This piece closes the four arc chambers of a 63 A isolator and houses its mechanism. Datum: the body's front face on the shaft axis, z outward, in mm. Carriers with 5 × 4 stems pass through at x ±12 and ±30. Contacts and arc shields must be held down at z −13.5, and each break shut off from its terminal. Terminal screws at y ±28 have 8 mm heads that rise to z 1.6; a 6 mm driver must reach them, a finger not. In front, a follower 66 × 12 with a 31.4 disc slides 5.5. A cam, its disc also 31.4, turns on a 12 mm journal that tapers to 11.8 in the deck's bearing, and a star wheel turns in front of it, between the sliders. Two sliders, 12.4 wide, run along y at z 21.7; their springs end at y ±47.3, press with 114 N and go in squeezed, in tongs. A cover closes it at z 31.5 and pulls with 500 N if a welded pole is forced. Body screws are at y ±21.2. 50,000 a year.

The deck faces arcs on one side and carries the mechanism on the other, so it is moulded in flame-retardant glass-filled polyamide.

A 2 mm plate closes the poles, with 5.4 × 4.4 mm slots for the carriers. Skirts reach 13.5 mm down from it. They hold contacts and shields in place and wall off each break from its terminal.

Over each terminal screw is a cap with an 8.6 mm room for the head and a 6.5 mm hole. The hole passes the driver, but neither a finger nor the screw's head. Ribs 10 mm high stiffen the plate there.

Walls about 2.2 mm thick rise to the cover and follow the outline of follower and sliders. Beside the four inner terminal screws they are hollowed for the driver, down to 1.2 mm at the top. The sliders ride on cross ribs 2 mm thick, which avoids a solid block of plastic. Notches 3 mm wide in the channels' ends let the tongs lower the squeezed springs.

Four screw holes 12 mm deep, close to the disc, take the cover's 500 N.

The model, in build123d:

```python
"""Deck. Closes the poles and houses the mechanism."""

from collections import namedtuple
from build123d import *

DRAFT = 0.5
PLAY = 0.2
THIN = 2
CUT = Mode.SUBTRACT
HEIGHT = 175
WALL = 3
SKIN = 2.4
Spring = namedtuple("Spring", "wire outside coils free fitted")
CONTACT_SPRING = Spring(0.75, 8, 6, 21, 12)
DETENT_SPRING = Spring(1.4, 9, 11, 36.5, 28)
POLE_XS = (-30, -12, 12, 30)
BLOCK_W = 80
BLOCK_L = 80
BODY_H = 33.5
CHAMBER_W = 16
CHAMBER_L = 36
STRIP_T = 2
TIP_Y = 10
TIP_H = 1
STROKE = 4.5
WEAR = 1
TERMINAL_Y = 28
TERMINAL_L = 12
WIRE_W = 8
LEDGE = 1.4
DRIVER_D, DRIVER_ROOM, TOWER_D = 6.5, 8.6, 12
CARRIER_T = 4
PUSHER_W = 5
RIB = 1.5
RAMP_RS = (12, 15.5)
DISC_T = 4
FOLLOWER_L = 66
FOLLOWER_W = 12
FOLLOWER_T = 4
SPINDLE_D = 12
BEARING_D = 16
BEARING_H = 2.5
ON_R = 13.5
SLIDER_W = 12.4
SLIDER_H = 9.5
SLIDER_SEAT = 5.8
DECK_SCREW_Y = 21.2
DECK_RIB_XS = (21, 35.1)
DECK_RIB_H = 10
TRACK_PITCH = 8.2
COVER_SCREWS = (35, 20)
PILOT_D = 2.4
CLEAR_D = 3.3
BOSS_D = 6.5
PILOT_L = 12
LIFT = STROKE + WEAR
BRIDGE_Z = THIN + CONTACT_SPRING.fitted
CONTACT_Z = BRIDGE_Z + STRIP_T + 2 * TIP_H
CONTACT_TOP = CONTACT_Z + STRIP_T
DECK_TOP = BODY_H + THIN
FOLLOWER_Z = DECK_TOP + LIFT + 0.5
CAM_Z = FOLLOWER_Z + FOLLOWER_T + LIFT
SLIDER_Z = CAM_Z + DISC_T + PLAY
COVER_Z = SLIDER_Z + SLIDER_H + 0.3
DETENT_Y = ON_R + SLIDER_SEAT
TAIL_Y = TERMINAL_Y + TERMINAL_L / 2 + LEDGE
COVER_HOLES = GridLocations(*COVER_SCREWS, 2, 2).locations


def level(z):
    return Plane.XY.offset(z)


def drafted(amount, angle=DRAFT, mode=Mode.ADD, axis=Axis.Z):
    """Extrudes the last sketch with draft: it narrows away from the sketch."""
    prisms = extrude(amount=amount, dir=axis.direction, mode=Mode.PRIVATE).solids()
    root = Plane(prisms[0].faces().sort_by(axis, reverse=amount < 0)[0])
    add([prism.draft(prism.faces().filter_by(axis, reverse=True), root, -angle) for prism in prisms], mode=mode)


def both_ends(y, x=0, z=0):
    """A place and its twin, half a turn about z."""
    return [Rot(0, 0, turn) * Pos(x, y, z) for turn in (0, 180)]


def poles(z=0):
    return [Pos(x, 0, z) for x in POLE_XS]


def pole_ends(y, z=0):
    """The supply and the load end of each pole."""
    return [pole * end for pole in poles(z) for end in both_ends(y)]


def housing_plan(wall):
    """The room of cam, follower and sliders, grown by a wall."""
    with BuildSketch() as s:
        Circle(RAMP_RS[1] + 0.7 + wall)
        Rectangle(FOLLOWER_L + 2 + 2 * wall, FOLLOWER_W + 0.7 + 2 * wall)
        Rectangle(SLIDER_W + 0.5 + 2 * wall, 2 * (DETENT_Y + DETENT_SPRING.fitted + 0.1 + wall))
        if wall:
            with Locations(COVER_HOLES):
                Circle(BOSS_D / 2)
            with Locations(pole_ends(TERMINAL_Y)):
                Circle(DRIVER_ROOM / 2 - PLAY, mode=CUT)
    return s.sketch


top, skirt = COVER_Z - BODY_H, CHAMBER_L / 2 - TIP_Y
with BuildPart() as p:
    with BuildSketch():
        RectangleRounded(BLOCK_W, BLOCK_L, THIN)
        add(housing_plan(THIN + PLAY))
    extrude(amount=THIN)
    with BuildSketch(level(THIN)), Locations(pole_ends(TERMINAL_Y)):  # caps over the terminal screws
        Circle(TOWER_D / 2)
    drafted(THIN)
    with BuildSketch(level(THIN)):
        add(housing_plan(THIN + PLAY))
    drafted(top - THIN)
    with BuildSketch(level(THIN)), Locations([at for x in DECK_RIB_XS for at in both_ends(0, x)]):  # stiffen the plate over the terminals
        Rectangle(THIN + PLAY, BLOCK_L - THIN)
    drafted(DECK_RIB_H)
    with BuildSketch(level(top)):
        add(housing_plan(0))
    drafted(THIN - top, mode=CUT)
    with BuildSketch(level(top)):  # for the tongs that lower star, sliders and squeezed springs in as one
        Rectangle(WALL, HEIGHT)
    drafted(-SLIDER_H, mode=CUT)
    with BuildSketch(level(THIN)), Locations(both_ends(DECK_SCREW_Y + TRACK_PITCH)), GridLocations(0, TRACK_PITCH, 1, 4):  # the sliders ride on these
        Rectangle(SLIDER_W + THIN, THIN)
    drafted(SLIDER_Z - DECK_TOP)
    with BuildSketch(level(THIN)):
        Circle(BEARING_D / 2)
        Circle(SPINDLE_D / 2, mode=CUT)
    extrude(amount=BEARING_H)
    with BuildSketch():
        with Locations(pole_ends(TIP_Y + PLAY)):  # skirts shut each break off from terminal and neighbour, and hold contact and shield down
            Rectangle(CHAMBER_W - 2 * PLAY, skirt + SKIN, align=(Align.CENTER, Align.MIN))
            Rectangle(CHAMBER_W - 2 * PLAY - 2 * RIB, 2 * skirt, mode=CUT)
        with Locations(pole_ends(TAIL_Y)):
            Rectangle(THIN, SKIN)
    drafted(CONTACT_TOP - BODY_H)
    with BuildSketch(), Locations(pole_ends(TAIL_Y + PLAY)):  # tongues cover the live ends of the contacts
        Rectangle(WIRE_W, WALL, align=(Align.CENTER, Align.MIN))
    drafted(CONTACT_Z - BODY_H)
    with BuildSketch():
        with Locations(poles()):
            Rectangle(PUSHER_W + 2 * PLAY, CARRIER_T + 2 * PLAY)
        with Locations(pole_ends(TERMINAL_Y)):
            Circle(DRIVER_ROOM / 2)
        with Locations(both_ends(DECK_SCREW_Y)):
            Circle(CLEAR_D / 2)
    extrude(amount=THIN, mode=CUT)
    with Locations(pole_ends(TERMINAL_Y)):
        Hole(DRIVER_D / 2)
    with BuildSketch(level(top)), Locations(COVER_HOLES):
        Circle(PILOT_D / 2)
    drafted(-PILOT_L, mode=CUT)
    with BuildSketch(), GridLocations(COVER_SCREWS[0] - THIN, COVER_SCREWS[1], 2, 2):  # coring under the screws, clear of the skirts
        Circle(CLEAR_D / 2)
    drafted(top - PILOT_L - THIN, mode=CUT)

result = p.part
```
